A furnace fan has its motor above the lid and its impeller below. This part joins lid and motor, and holds the 40 mm shaft's lower bearing and seal. Heights are from the lid's seat.

- Lid: recess 90 mm across, 5 deep; eight M10 threads on a 290 circle; O-ring 130 across outside.
- Motor housing: face at 90, bore 150, six M8 threads on a 204 circle. The rotor's air gap is 0.4.
- Bearing: 80 × 18, underside at 38, pressed down by 530 N (rotor 230, spring 300).
- Seal: 62 × 7, from 0 to 7, fitted from below.
- Nitrogen arrives by an R1/2 fitting and must enter between seal and bearing.
- Motor leads descend at radius 57 and leave sideways through a gas-tight plug: body 27.9 × 10, flange 48, four M4 screws on a 38 circle.
- The fan is hoisted out through a 350 opening.
- Ammonia may reach the seal.
- 40 yearly.

Bearing, seal and motor must share one axis, because the rotor has only 0.4 mm of air round it. So the stand is one piece, turned in S355 and painted outside. Its spigots, 89.9 mm below and 149.9 mm above, have 0.05 mm of play each side.

A 330 mm flange, 12 mm thick, covers the lid's O-ring and still passes the 350 mm opening. A 180 mm neck leads up to a 230 mm flange for the motor. The 64 mm between the flanges lets the motor's screws go in from below.

The bearing slides into an 80 mm seat and rests on a shoulder 5 mm wide. Under it the bore opens to 70 mm, from 30 to 38 mm up. A 6 mm passage brings the nitrogen in there, so that gas passing the seal is kept from the motor.

The leads drop down a 25 mm hole beside the bearing. It meets a 28 mm cross bore at a height of 41 mm, where a flat 50 mm pocket seats the plug's flange.

The part in build123d (millimetres):

```python
"""Fan stand. Nitrogen enters between seal and bearing, and keeps the retort's gas out of the motor. The bearing slides into an H7 seat."""

from build123d import *

CLEAR = {4: 4.5, 6: 6.6, 8: 9, 10: 11, 12: 13.5, 16: 17.5, 20: 22}  # ISO 273, medium
G12 = dict(d=21.3, wall=2.6, thread=20.96, core=19, pitch=1.814, deep=13, reach=28, body=27, flats=24)  # ISO 7-1: taper R1/2 in Rp1/2 of EN 10241 fittings, sealed with PTFE paste; drawn at the gauge diameter
RUN_OUT = 2
FLANGE_Z = 2305
LID_T = 25
DOME_H = 52
LID_Z = FLANGE_Z + LID_T
TOP_Z = LID_Z + DOME_H
STAND_FLANGE_D, STAND_FLANGE_T, STAND_NECK_D, STAND_H, STAND_BOLT_R, STAND_BOLTS = 330, 12, 180, 90, 145, 8
MOTOR_D = 230
MOTOR_END_T = 14
MOTOR_SCREW_R = 102
MOTOR_SCREWS = 6
MOTOR_BORE = 150
LOWER_BEARING = (40, 80, 18)
SHAFT_SEAL = (40, 62, 7)
PURGE_ANGLE, PURGE_RISE, PURGE_BORE = 135, 34, 6
LOWER_BEARING_Z = 2420
STAND_PILOT = 90
STAND_BORE = 44
SPIGOT_L = 4
FEEDTHROUGH_RISE = 41
FAN_LEAD_R = 57
FAN_LEAD_HOLE = 25
FAN_LEAD_FLOOR = 22
FEEDTHROUGH_D = 28
FEEDTHROUGH_L = 10
FEEDTHROUGH_FLANGE = (48, 5)
FEEDTHROUGH_SINK = 5
FEEDTHROUGH_SCREW_R = 19
UP = (0, 0, 1)
WEST = (-1, 0, 0)
STANDING = (Align.CENTER, Align.CENTER, Align.MIN)
OUTWARD = Rot(0, 90, 0)


def polar(angle, r=0, z=0, v=0):
    """At radius r and height z, v to the side, with x pointing outward."""
    return Rot(0, 0, angle) * Pos(r, v, z)


def aim(at, way, across=None):
    """At a point, with z along way and x along across."""
    return Location(Plane(at, x_dir=across, z_dir=way))


def circle_of(count, r, z=0, start=0):
    return [polar(start + k * 360 / count, r, z) for k in range(count)]


def boss(d, z0, z1, *places, mode=Mode.ADD):
    with Locations(*[place * Pos(0, 0, z0) for place in places or [Location()]]):
        Cylinder(d / 2, z1 - z0, align=STANDING, mode=mode)


def bore(d, z0, z1, *places):
    boss(d, z0, z1, *places, mode=Mode.SUBTRACT)


def turn(*points, mode=Mode.ADD):
    """Revolves a half section of (radius, z) points about z."""
    with BuildSketch(Plane.XZ) as half:
        Polygon(*points, align=None)
    revolve(half.sketch, Axis.Z, mode=mode)


def lead_in(size, *rims):
    """Chamfers round edges about z, each given as (diameter, height)."""
    rounds = edges().filter_by(GeomType.CIRCLE)
    chamfer([edge for edge in rounds for d, z in rims if abs(2 * edge.radius - d) + (edge.arc_center - Vector(0, 0, z)).length < 0.005], size)


STAND_HOLES = circle_of(STAND_BOLTS, STAND_BOLT_R, start=180 / STAND_BOLTS)
FEEDTHROUGH = aim((FEEDTHROUGH_SINK - STAND_NECK_D / 2, 0, FEEDTHROUGH_RISE), WEST, UP)
FEEDTHROUGH_SCREWS = circle_of(4, FEEDTHROUGH_SCREW_R, start=45)
PURGE_PORT = polar(PURGE_ANGLE, STAND_NECK_D / 2, PURGE_RISE) * OUTWARD
STAND_SEAT = LOWER_BEARING_Z - TOP_Z

under, top = STAND_H - MOTOR_END_T, STAND_H + SPIGOT_L
pilot, spigot, seat = STAND_PILOT - 0.1, MOTOR_BORE - 0.1, LOWER_BEARING[1]
seat_top = STAND_SEAT + LOWER_BEARING[2] + 2
with BuildPart() as part:
    boss(pilot, -SPIGOT_L, 0)
    boss(STAND_FLANGE_D, 0, STAND_FLANGE_T)
    boss(STAND_NECK_D, 0, under)
    boss(MOTOR_D, under, STAND_H)
    boss(spigot, STAND_H, top)
    bore(STAND_BORE, 0, STAND_H)
    bore(SHAFT_SEAL[1], -SPIGOT_L, SHAFT_SEAL[2])
    bore(LOWER_BEARING[1] - 10, STAND_SEAT - 8, STAND_SEAT)
    bore(seat, STAND_SEAT, top)
    turn((0, seat_top), (seat / 2, seat_top), (seat / 2 + 1, seat_top + 3), (seat / 2 + 1, top), (0, top), mode=Mode.SUBTRACT)
    lead_in(1, (pilot, -SPIGOT_L), (SHAFT_SEAL[1], -SPIGOT_L), (spigot, top))
    bore(CLEAR[10], 0, STAND_FLANGE_T, *STAND_HOLES)
    bore(CLEAR[8], under, STAND_H, *circle_of(MOTOR_SCREWS, MOTOR_SCREW_R))
    bore(FAN_LEAD_HOLE, FAN_LEAD_FLOOR, top, Pos(-FAN_LEAD_R, 0))
    bore(FEEDTHROUGH_D, FEEDTHROUGH.position.X + FAN_LEAD_R, 0, FEEDTHROUGH)
    bore(FEEDTHROUGH_FLANGE[0] + 2, 0, FEEDTHROUGH_SINK + 1, FEEDTHROUGH)
    bore(4, -FEEDTHROUGH_L, 0, *[FEEDTHROUGH * place for place in FEEDTHROUGH_SCREWS])
    bore(G12["thread"], -G12["deep"] - RUN_OUT, 1, PURGE_PORT)
    bore(PURGE_BORE, -STAND_NECK_D / 2, 0, PURGE_PORT)

result = part.part
```
